- Covers one side of a palletizing robot's turning body, and keeps hands and carton dust off screws and rails. Cable conduits rest against it.
- Origin: slew axis, underside of the turntable; x to the rear, y outward from the middle plane.
- Front and rear panels stand at x = −477 and 510 mm, and end at y = 128. The rear one's side edges are folded forward to x = 484.
- Five posts end at y = 319, at (x, height) −380, 184; −200, 79; 330, 129; 150, 644; 325, 784.
- The frame's side plate has its outer face at y = 277, with screw heads to 289 near its lower edge, which is at height −1. It reaches 886 mm high.
- Behind the side plate's foot a 3 mm hatch, at height 3, closes the frame from below. It reaches out to y = 288 and back to x = 440 there, and hangs on posts from above.
- A 30 mm rod, centred on y = 167.5, swings out through the top and front edges, from about x = −300 to 395.
- It must come off in one piece for service.
- 120 a year; no dies or press tools.

This is a shallow tray about a metre square, at 120 a year and without dies. Vacuum forming suits it: one simple mould, and coloured ABS that needs no paint. The wall is 4 mm, drawn in its nominal thickness.

The outer face is at y = 323, so its inside rests on the posts. The rim comes in to y = 130 and meets the front panel with a 2 mm gap. Its flanks are flat facets that lean in by 4 to 14 degrees, which lets the shell leave the mould, and 24 mm radii on the outer edges keep the sheet from thinning there.

At the rear the rim reaches furthest at height 154, to x = 510, flush with the panel's face. A fuller corner at x = 532 would stand 22 mm behind that face, and leave a slot up to 18 mm wide that lets in fingers and dust. At 510 the rim faces the panel's folded edge all the way up, with the same 2 mm gap.

Openings are routed afterwards. The rod gets a notch from x = −310 to 405, out to y = 190, which is 7.5 mm past its surface. Under the frame the bottom is cut away in two steps, out to 293 mm, so it passes the side plate's screw heads by 4 mm. Five M8 clearance holes match the posts, and the cover comes straight off sideways once the conduits are held aside.

The part in build123d (millimetres):

```python
"""Near cover. Here x points to the rear, y up from the turntable's underside, and z outward from the middle plane (the brief's y)."""

from functools import cache
from math import cos, radians, sin
from typing import NamedTuple
from build123d import *

UP = (0, 0, 1)
HANGING = (Align.CENTER, Align.CENTER, Align.MAX)
PITCH = {3: 0.5, 4: 0.7, 5: 0.8, 6: 1, 8: 1.25, 10: 1.5, 12: 1.75, 16: 2, 20: 2.5}
CLEARANCE = {3: 3.4, 4: 4.5, 5: 5.5, 6: 6.6, 8: 9, 10: 11, 12: 13.5, 16: 17.5, 20: 24}
COUNTERBORE = {6: 11, 8: 15, 10: 18, 12: 20, 16: 26}
CORE_DRILL = {4: 3.3, 5: 4.2, 8: 6.8, 12: 10.2}
LEAD_IN = 1


class Holes(NamedTuple):
    """Like holes: their mouths, the way these face, and how they are made (drilled, tapped, reamed or bored)."""
    kind: str
    at: list
    out: tuple
    d: float
    depth: float
    through: bool = False
    pitch: float = 0
    sink: tuple = (0, 0)

    @property
    def core(self):
        return CORE_DRILL[self.d] if self.d in CORE_DRILL and self.pitch == PITCH[self.d] else self.d - self.pitch

    @property
    def drilled_to(self):
        return self.depth if self.through else self.depth + {"tapped": 3 * self.pitch, "reamed": 0.6}.get(self.kind, 0)

    def mouths(self):
        return [Plane(p, z_dir=self.out).location for p in self.at]

    def from_behind(self):
        """The same through holes, made from their other end."""
        return self._replace(at=[tuple(Vector(p) - Vector(self.out) * self.depth) for p in self.at], out=tuple(-v for v in self.out))

    def seats(self):
        return [mouth * Pos(0, 0, -self.sink[1]) for mouth in self.mouths()]

    def threads(self):
        return [{"male": False, "d": self.d, "pitch": self.pitch, "from": list(p), "to": list(Vector(p) - Vector(self.out) * self.depth)} for p in self.at]


def passing(at, out, m, depth, sink=0):
    return Holes("drilled", at, out, CLEARANCE[m], depth, True, sink=(COUNTERBORE[m], sink) if sink else (0, 0))


def drill(*tables):
    for holes in tables:
        r, depth = holes.d / 2, holes.depth
        wall = [(r + LEAD_IN, 0), (r, -LEAD_IN)] if holes.kind == "bored" else [(r, 0)]
        if holes.sink[1]:
            wall = [(holes.sink[0] / 2, 0), (holes.sink[0] / 2, -holes.sink[1]), (r, -holes.sink[1])]
        wall.append((r, -depth))
        if holes.drilled_to > depth:
            pilot = holes.core / 2 if holes.kind == "tapped" else r - 0.1
            wall += [(pilot, -depth), (pilot, -holes.drilled_to)]
        cutter = Solid.revolve(Face(Wire.make_polygon([(x, 0, z) for x, z in [(0, 0), *wall, (0, wall[-1][1])]])), 360, Axis.Z)
        add([mouth * cutter for mouth in holes.mouths()], mode=Mode.SUBTRACT)


TOP_Z = 1050
BASE_H = 110
SLEW_H = 96
TABLE_Z = TOP_Z + BASE_H + SLEW_H
COVER_POSTS = [(-380, 1440), (-200, 1335), (330, 1385), (150, 1900), (325, 2040)]  # x, height above the floor
SLOT_Y, COVER_Y, COVER_T, COVER_EDGE = 130, 323, 4, 24
# At the rear the rim goes no further than the panel's face, x = 510, so that it meets the panel's folded edge
COVER_RIM = [(-350, -11, 4), (500, 24, 5), (510, 154, 5), (490, 794, 6), (442, 879, 6), (360, 912, 5), (135, 909, 10), (-250, 596, 14), (-480, 370, 5), (-480, 118, 5)]
ROD_NOTCH = (-310, 405, 190)
FRAME_NOTCHES = [(-357, 467, 196), (-338, 448, 293)]  # stepped, under the frame


def cover_holes(hand):
    return passing([(hand * x, z - TABLE_Z, COVER_Y) for x, z in COVER_POSTS], UP, 8, COVER_T)


@cache
def cover_hull(hand, wall=0):
    """The near (1) or far (-1) cover as a faceted solid; with a wall, the room inside it."""
    with BuildPart() as hull:
        with Locations((0, 450, COVER_Y - wall)):
            Box(1400, 1400, COVER_Y - SLOT_Y + 4 * wall, align=HANGING)
        for (x0, y0, lean), (x1, y1, _) in zip(COVER_RIM, [*COVER_RIM[1:], COVER_RIM[0]]):
            out = Vector(hand * (y1 - y0), x0 - x1).normalized() * cos(radians(lean)) + Vector(0, 0, sin(radians(lean)))
            split(bisect_by=Plane(Vector(hand * x0, y0, SLOT_Y) - out * wall, z_dir=out), keep=Keep.BOTTOM)
        fillet(hull.edges().filter_by(lambda e: e.center().Z > SLOT_Y + 1), COVER_EDGE - wall)
    return hull.part


def notch(x0, x1, depth, hand, height, span):
    with Locations((hand * (x0 + x1) / 2, height, depth)):
        Box(x1 - x0, span, depth, align=HANGING, mode=Mode.SUBTRACT)


hand = 1

with BuildPart() as shell:
    add(cover_hull(hand))
    add(cover_hull(hand, COVER_T), mode=Mode.SUBTRACT)
    for step in FRAME_NOTCHES:
        notch(*step, hand, 0, 120)
    if hand > 0:
        notch(*ROD_NOTCH, hand, 700, 600)
    drill(cover_holes(hand))

result = shell.part
```
